- Anchors the belt tensioner in the end of a sliding table. Datum: the table's end face, on its centre line.
- It sits in a seat under the deck, 36.6 mm wide and 13 mm deep from the end face, with 3.5 mm inner corners. The seat is sunk only 1 mm into the deck's underside; below that step the way in to the belt clamp is open, at least 37 mm wide. The rail passes 10 mm below the seat's roof.
- The deck has two 4.5 mm holes with sunk seats from above, 8 mm in from the end face, at y ±13. The metal there is 1.8 mm thick.
- The belt clamp's face lies 19 to 19.5 mm in. It must be pushed inward at y ±6.5, 5 mm below the roof, and adjusted from the end by 2 mm or more.
- The belt pulls back with up to 284 N. Soft end stops hit the outer face at y ±17.5, with about 170 N each.
- Indoors; 900 a year.

Two M3 x 16 screws, threaded in this piece, push on the clamp with their tips. Each carries 142 N, and a 7 mm thread in aluminium holds that easily. So the block is 13 mm deep, with a notch 6 mm deep and 23 mm wide in its outer face. The screw heads stand in the notch, within the end face, with at least 2.5 mm left to turn in.

The reaction pushes the block outward. Two M4 screws from above hold it; even in plain shear, 142 N on 8.8 mm² is 16 MPa. Their threads run through the full height. A blow from the end stops pushes it in, against the seat's inner end.

The block is 36 mm wide, for 0.3 mm of play on each side, and 9.4 mm high, which leaves 0.6 mm over the rail. Its inner corners have the seat's 3.5 mm radius. It is milled from flat bar, and the tension holes are drilled and tapped in a jig, so that both screws push evenly.

CAD program (FreeCAD, mm):

```python
"""Carriage end. x = 0 is the table's end face, with -x inward, and z = 0 is the block's underside, 9.4 below the seat's roof.

RAIL_H, END_TOP and the heights named _Z count from the rail's underside, and END_SCREW_X from the table's middle.
"""

import FreeCAD as App
import Part
from FreeCAD import Vector

RAIL_H = 41
CAR_L = 102
TUNNEL_TOP_W = 37
TUNNEL_Z = 50
END_L, END_W, END_Z, END_R = 13, TUNNEL_TOP_W - 1, RAIL_H + 0.6, 3.5
END_TOP = TUNNEL_Z + 1  # the carriage end slides in against this step in the deck
END_NOTCH = (6, 23, 2.2)
END_SCREW_X = 43
END_SCREW_Y = 13
TENSION_Y = 6.5
TENSION_Z = 46


def rounded_block(x0, x1, width, height, radius):
    """A block centred on y = 0, its two upright edges at x0 rounded."""
    block = Part.makeBox(x1 - x0, width, height, Vector(x0, -width / 2, 0))
    edges = [e for e in block.Edges if all(abs(v.X - x0) < 1e-6 for v in e.Vertexes) and e.BoundBox.ZLength > height / 2]
    return block.makeFillet(radius, edges)


END_THREADS = [(END_SCREW_X - CAR_L / 2, y) for y in (-END_SCREW_Y, END_SCREW_Y)]
TENSION_HOLES = [(-TENSION_Y, TENSION_Z), (TENSION_Y, TENSION_Z)]
END_BORES = [(y, z - END_Z) for y, z in TENSION_HOLES]

height = END_TOP - END_Z
piece = rounded_block(-END_L, 0, END_W, height, END_R)
piece = piece.cut(rounded_block(-END_NOTCH[0], 1, END_NOTCH[1], height, END_NOTCH[2]))
for x, y in END_THREADS:
    piece = piece.cut(Part.makeCylinder(4 / 2, height, Vector(x, y, 0)))
for y, z in END_BORES:
    piece = piece.cut(Part.makeCylinder(3 / 2, END_L, Vector(0, y, z), Vector(-1, 0, 0)))

result = piece.removeSplitter()
Part.show(result)
```
